Please design the spacer between the two spindle bearings of a benchtop vacuum centrifuge.

Both bearings are 15 x 32 x 9 mm. Their inner rings are 20.4 mm across and are pressed onto a 15.005 mm spindle. The lower bearing stands on a shoulder in the housing. The underside of a circlip lies 32 mm above that shoulder, and a wave washer between it and the upper outer ring must be held at 1 mm to give its 25 N of preload.

The spindle is pressed in from above, with an anvil under the lower inner ring. Allow 4 kN, none of which may cross the balls. In use the spacer carries about 80 N from rotor, drive magnets and preload, at 2,000 rpm.

Water and ethanol vapour reach it under vacuum, at up to 60 °C. We need 300 a year.

The length follows from the stack: 32 mm, less 1 mm for the washer and 2 x 9 mm for the bearings, leaves 13 mm. A longer spacer would squeeze the washer and raise the preload; a shorter one would slacken it.

The spacer also passes the press force from one inner ring to the other, so it is a plain tube with flat ends. Its 15.1 mm bore slides over the spindle with about 0.05 mm a side, and only the rings grip. The outside is 19 mm, which keeps it 0.7 mm inside the edge of the inner rings and away from the outer rings, which stand still.

That leaves 104 mm² of metal. At 4 kN the stress is 4,000 / 104 = 38 MPa, well below the yield of stainless steel 316. I turn it from that steel because it stands the vapour without a coating.

The part in FreeCAD (millimetres):

```python
"""Bearing spacer. Between the inner rings: it passes the force that presses the spindle in to an anvil under the lower one."""

import FreeCAD as App
import Part
from FreeCAD import Vector

CARRIER_BOSS = 19
BEARING_BORE = 15
BEARING_W = 9
BEARING_TOP = 31


def rod(d, z0, z1):
    return Part.makeCylinder(d / 2, z1 - z0, Vector(0, 0, z0))


def tube(outer, inner, z0, z1):
    return rod(outer, z0, z1).cut(rod(inner, z0, z1))


SPACER_L = BEARING_TOP - 2 * BEARING_W
SPACER = (CARRIER_BOSS, BEARING_BORE + 0.1)

result = tube(*SPACER, 0, SPACER_L)
Part.show(result)
```
